The deck is the upper of two plates that hold a delivery drone's six arms, and it carries the battery. Datum: aircraft centre, x aft, y right.

- Arm fittings below, at ±30°, ±90° and ±150°: M3 threads at radii 135 and 185 mm, 11 mm either side.
- Access from above to each fitting: a 3 mm key at radii 150 and 170, 18.5 mm counterclockwise; a 5.7 mm screw head at radius 160.
- Bulkheads below: M3 at x ±62, y ±45 and ±105.
- Battery rails: screws from below at x −88, 0, 88, y ±73.
- M3 threads needed for the battery dock (x −104, y ±26, ±50) and mouth (x 158, y ±55).
- Autopilot dampers: 6 mm holes at x −169 and −127, y ±41.
- Cables rise at x −101, y ±9; around x −149, y ±24; around x −35, y ±105.
- Loads: 650 N in the plate's plane from each arm; a 4.5 kg battery at 8 g.
- 100 a year.

Nearly everything here is a hole in a flat plane, so I laser-cut it from sheet. I choose 7075 at 1.52 mm. An arm's 650 N spreads over four M3 screws, about 163 N each, and that bears on 3 x 1.52 mm at 36 MPa.

The outline follows the fittings. At the sides it narrows to tongues, 38 mm wide at the tip, that end 7 mm beyond the outer screws. Corners are rounded to 6 mm.

Sheet this thin holds a poor thread, so the dock and mouth positions get 4.2 mm holes for pressed-in threaded parts. These must be the hardened kind, as common ones are too soft to seat in 7075-T6. Keys reach the clamp screws through 4.5 mm holes, and 7 mm holes let the pin screws' heads through, so an arm comes out with the deck in place.

Eight windows with 8 mm corners take out weight. The largest is 100 x 116 mm and stays inside the rail screws. Four of the others pass the cables.

The part in CadQuery (millimetres):

```python
"""Deck plate."""

import math
import cadquery as cq

arm_angles = (150, 90, 30, -30, -90, -150)  # rotors 1 to 6, clockwise from the nose
clear = {2.5: 2.9, 3: 3.4, 4: 4.5}
clinch_hole = {3: 4.2, 4: 5.4}
plate_t = 1.52
deck_half = [(148, 0), (148, 36), (168, 52), (176, 80), (156, 114), (110, 116), (64, 136), (28, 142), (19, 192),
             (-19, 192), (-28, 138), (-70, 124), (-110, 116), (-156, 114), (-177, 80), (-177, 0)]
deck_windows = [((0, 0), 100, 116), ((110, 0), 48, 76), ((-148, 0), 28, 56), ((-101, 0), 18, 32), *[((x, y), 28, 32) for x in (-36, 36) for y in (-105, 105)]]
flange_hole_x = 62
bulkhead_screw_y = (-105, -45, 45, 105)
pinch_access_d, pin_access_d = 4.5, 7  # an arm comes out with the deck in place
root_r = 130
root_screws = [(x, y) for x in (5, 55) for y in (-11, 11)]
root_pinch = [(20, 18.5), (40, 18.5)]
root_pin_x = 30
rail_screw_x = (-88, 0, 88)
rail_screw_y = 73
dock_screws = [(-104, y) for y in (-50, -26, 26, 50)]
mouth_screws = [(158, -55), (158, 55)]
carrier_x = -148
carrier_dampers = (21, 41)
damper_hole = 6


def polar(r, angle, z=0.0):
    return cq.Vector(r * math.cos(math.radians(angle)), r * math.sin(math.radians(angle)), z)


def holes(d, points):
    return cq.Workplane("XY").pushPoints(points).circle(d / 2).extrude(plate_t)


def on_arm(angle, r, t=0.0, z=0.0):
    """A point r out along an arm and t to its left."""
    return polar(r, angle, z) + polar(t, angle + 90)


def four(x, y):
    return [(sx * x, sy * y) for sx in (1, -1) for sy in (1, -1)]


def over_roots(points, angles=arm_angles):
    return [on_arm(a, root_r + x, y).toTuple()[:2] for a in angles for x, y in points]


fitting_holes = over_roots(root_screws)
bulkhead_holes = [(s * flange_hole_x, y) for s in (1, -1) for y in bulkhead_screw_y]
rail_holes = [(x, s * rail_screw_y) for s in (1, -1) for x in rail_screw_x]
damper_holes = [(carrier_x + x, y) for x, y in four(*carrier_dampers)]

plate = (
    cq.Workplane("XY")
    .polyline(deck_half[1:-1] + [(x, -y) for x, y in deck_half[-2:0:-1]])
    .close()
    .extrude(plate_t)
    .edges("|Z")
    .fillet(6)
)
for centre, length, width in deck_windows:
    window = cq.Workplane("XY").center(*centre).rect(length, width).extrude(plate_t).edges("|Z").fillet(8)
    plate = plate.cut(window)

plate = (
    plate
    .cut(holes(clear[3], fitting_holes + bulkhead_holes + rail_holes))
    .cut(holes(clinch_hole[3], dock_screws + mouth_screws))
    .cut(holes(damper_hole, damper_holes))
    .cut(holes(pinch_access_d, over_roots(root_pinch)))
    .cut(holes(pin_access_d, over_roots([(root_pin_x, 0)])))
)

result = plate
```
